- Job: keep wash-down water (IP65) out of a motor's encoder space, at the joint between a flat metal plate and a cast cover.
- Datum: the motor's axis. Both rims share an outline with four flats 57.4 mm apart; each flat belongs to a lobe 38 mm wide, its outer corners rounded to 3.2 mm, and the corners between are hollowed with a 5 mm radius.
- Four M2.5 screws at ±15.5, ±25.3 mm clamp the joint.
- The cover's rim is 2.2 mm wide at its narrowest.
- Four screw recesses in the plate, 5.2 mm across at ±24.5, ±15.1 mm, cut into the sealing land.
- The encoder inside is 41 mm across and must pass through.
- The joint is meant to close to 0.4 mm under the screws; neither casting has a stop. Up to about 100 °C, no oil.
- The cover comes off for service. 3,000 a year.

The joint is flat, so a flat gasket cut from nitrile sheet does the job without a groove in either casting. Sheet of 0.5 mm is squeezed by 20% when the gap closes to 0.4 mm. Only the pull of the screws sets that gap, so their torque must be settled on the first covers by measuring it.

The outline follows the rims but stays 0.1 mm inside them while the gasket is free. Rubber keeps its volume: at 20% squeeze the 2.1 mm land along the flats swells by about 0.26 mm on each side, so its edge will show, about 0.16 mm proud of the rims. The opening is a plain 46 mm circle, which clears the encoder by 2.5 mm all round. I don't follow the cover's inner wall: a narrow 2 mm frame would twist when it is laid on, while the round opening leaves broad corners.

That width also bridges the four screw recesses. Outside each recess at least 1.2 mm of land remains, which is the narrowest sealing path. The clamping screws pass through 2.9 mm holes. They go in after the cover, so they can't hold the gasket while it goes on: lay the gasket with its holes over the tapped ones in the plate, and look through the cover's holes before the screws go in.

The part in build123d (millimetres):

```python
"""Cover gasket."""

from build123d import *

BODY, LOBE, LOBE_R, CHANNEL_R = 57.4, 19, 3.2, 5  # across the flats; half a flat's width; its corners; the channel
EAR_X, EAR_Y, EAR_HOLE = 15.5, 25.3, 2.9
GASKET_T = 0.5
GASKET_INSET = 0.1
GASKET_BORE = 46


def lobed(top=LOBE, channel_r=CHANNEL_R, grow=0, corner_r=None):
    """The body's section: four flats, with a channel along each corner for the mounting screws."""
    half, top, side = BODY / 2 + grow, top + grow, LOBE + grow
    with BuildSketch() as section:
        Rectangle(2 * top, 2 * half)
        Rectangle(2 * half, 2 * side)
        fillet(section.vertices().sort_by_distance((0, 0, 0))[:4], channel_r - grow)
        fillet([v for v in section.vertices() if max(abs(v.X), abs(v.Y)) > half - 0.01], corner_r or LOBE_R + grow)
    return section.sketch


with BuildPart() as gasket:
    extrude(lobed(grow=-GASKET_INSET), amount=GASKET_T)
    Hole(GASKET_BORE / 2)
    with GridLocations(2 * EAR_X, 2 * EAR_Y, 2, 2):
        Hole(EAR_HOLE / 2)

result = gasket.part
```
